A two-wheeled balancing board is split at its waist, and the rider's feet twist the halves against each other. This part is the hinge between them and the passage for their cables. Distances run along the hinge axis from the waist plane.

- Two aluminium necks with 30 mm H8 bores, each from 1 to 52 mm on its side, turn on it by 25° each way, in grease.
- A 2 mm thick washer, 30 x 36 mm, lies on each neck's outer face, and a third fills the gap between the necks at the waist. The stack must stay together with about 0.6 mm of end play in all.
- A cable sleeve 23.6 mm across passes through; its soft ends flare to 26.6 mm.
- Bending at the waist: 70 N·m with a heavy rider, 210 N·m in a shock.
- Cables turn away 63 mm from the waist on both sides.
- 100,000 a year.

The sleeve sets the bore and the necks set the outside, so the open question is whether the wall between them is strong enough. At 29.94 mm outside and 24 mm inside, the section modulus is about 1550 mm³. The rider's 70 N·m gives 45 MPa and the shock 136 MPa, well within C45 steel. The 0.06 mm taken off the diameter leaves room for grease.

Standard circlips for a 30 mm shaft hold the stack, since they need no thread or torque setting. Their grooves are 28.6 mm across and 1.6 mm wide, starting 54.2 mm from the waist. That leaves 0.3 mm beside each outer washer. The grooves lie outside the necks, where the tube no longer bends, so they do not weaken it.

The tube is 117 mm long, which leaves 2.7 mm of metal outside each groove and stops short of the cable bends. It is turned from thick-walled tube. A 1 mm chamfer at each end of the bore protects the sleeve.

The part in FreeCAD (millimetres):

```python
"""Pivot tube."""

import FreeCAD as App
import Part
from FreeCAD import Vector

NECK_SEAT = 52
TUBE_D, TUBE_PLAY, TUBE_BORE, TUBE_END = 30, 0.06, 24, 58.5  # runs in grease
WASHER_T = 2
CLIP_GROOVE_D = 28.6
CLIP_GROOVE_W = 1.6
END_PLAY = 0.6  # takes up the scatter of three washers and two necks
CLIP_X = NECK_SEAT + WASHER_T + END_PLAY / 2


def outline(corners):
    """A closed outline through the corners."""
    points = [Vector(r, 0, z) for r, z in corners]
    return Part.Face(Part.makePolygon([*points, points[0]]))


outer, inner, groove = (TUBE_D - TUBE_PLAY) / 2, TUBE_BORE / 2, CLIP_GROOVE_D / 2
end = [
    (outer, CLIP_X - 0.1), (groove, CLIP_X - 0.1), (groove, CLIP_X - 0.1 + CLIP_GROOVE_W), (outer, CLIP_X - 0.1 + CLIP_GROOVE_W),
    (outer, TUBE_END - 0.6), (outer - 0.6, TUBE_END), (inner + 1, TUBE_END), (inner, TUBE_END - 1),
]
tube = outline([*end, *[(r, -z) for r, z in end[::-1]]]).revolve(Vector(0, 0, 0), Vector(0, 0, 1), 360)

result = tube
Part.show(result)
```
